Three bores open at the front of a gripper's travelling body, and this part covers them. The middle one, at z 10 above the underside, holds an 18 mm plug that sits flush and is pushed out with 178 N by air at 0.7 MPa. The other two, at y ±16 from the middle and z 7, are 7.2 mm guide bores. A 6 mm rod moves 25 mm in each at 200 mm/s, so they have to breathe, but glass and copper dust must stay out. We stock felt discs, 8 mm across and 1.5 mm thick.

The face is 44 x 20 mm, its lower corners bevelled 2 mm. It has M2.5 threads at y ±9.5, z 3.5 and at y ±11, z 12.5. The plate directly above stands 3 mm ahead of this face; don't project beyond it. 1,000 a year are needed.

The plate above allows 3 mm, and the cap uses all of it. It is milled from 6061-T6 to the outline of the body's face and anodised.

In front of each guide bore is a pocket 8 mm across and 1.5 mm deep for the felt. The disc is larger than the 7.2 mm bore, so body and cap trap it without glue. A 1.5 mm vent leads out through the remaining 1.5 mm. A 6 mm rod at 200 mm/s displaces 28 x 200 = 5,600 mm³/s, which passes the vent at about 3 m/s, so the bore doesn't act as an air spring.

The plug's 178 N is shared by four M2.5 screws. It acts at z 10, nearer the upper pair, so these take 178 x 6.5 / 9 / 2 = 64 N each and the lower ones 25 N, which is little for an M2.5. They are countersunk 1.5 mm deep so that nothing stands out in front. The middle of the cap stays solid, since it only has to hold the plug in.

The part in build123d (millimetres):

```python
"""Front cap, drawn lying on its front face: x is the brief's y, y is its height z, and z runs from the front face back to the body."""

from math import radians, tan
from build123d import *

EDGE = 0.25  # broken edges
LEAD = 0.3  # lead-in of the felt pockets
CLEARANCE = {2.5: 2.7, 3: 3.2}  # ISO 273, fine
BODY_W = 44
DECK_H = 20
CORNER = 0.4
KEEL_BEVEL = 2  # the two lower edges
FRONT_T = 3
CAP_SCREW = 2.5
CAP_SINK_D = 5.7
LIFT_CAP_SCREWS = [(side * y, z) for side in (-1, 1) for y, z in ((9.5, 3.5), (11, 12.5))]
VENT_D = 1.5
FILTER_D, FILTER_T = 8, 1.5  # the guide bores breathe through felt
GUIDE_PITCH, GUIDE_Z = 32, 7
GUIDES = [(side * GUIDE_PITCH / 2, GUIDE_Z) for side in (-1, 1)]
BELOW = (Align.CENTER, Align.CENTER, Align.MAX)


def facing_back(z):
    return Plane.XY.offset(z)


def facing_front(z):
    """A face that looks forward, away from the body, with y still upward."""
    return Plane((0, 0, z), x_dir=(-1, 0, 0), z_dir=(0, 0, -1))


def seat(d, depth, lead=LEAD, angle=90):
    """A flat-bottomed hole with a lead-in."""
    Cylinder(d / 2, depth, align=BELOW, mode=Mode.SUBTRACT)
    Cone(d / 2, d / 2 + lead, lead / tan(radians(angle / 2)), align=BELOW, mode=Mode.SUBTRACT)


def clipped(width, low, high, clip_low, clip_high):
    """A rectangle from low to high whose lower and upper corners are clipped."""
    with BuildSketch() as section:
        with Locations((0, (low + high) / 2)):
            Rectangle(width, high - low)
        if clip_low:
            chamfer(section.vertices().group_by(Axis.Y)[0], clip_low)
        chamfer(section.vertices().group_by(Axis.Y)[-1], clip_high)
    return section.sketch


def wide_section():
    return clipped(BODY_W, 0, DECK_H, KEEL_BEVEL, CORNER)


def end_edges(part):
    levels = part.edges().group_by(Axis.Z)
    return levels[0] + levels[-1]


with BuildPart() as cap:
    extrude(wide_section(), FRONT_T)
    chamfer(end_edges(cap), EDGE)
    with Locations(facing_front(0)):
        with Locations(*LIFT_CAP_SCREWS):
            CounterSinkHole(CLEARANCE[CAP_SCREW] / 2, CAP_SINK_D / 2, counter_sink_angle=90)
    with Locations(facing_back(FRONT_T)), Locations(*GUIDES):
        seat(FILTER_D, FILTER_T)
        Hole(VENT_D / 2)

result = cap.part
```
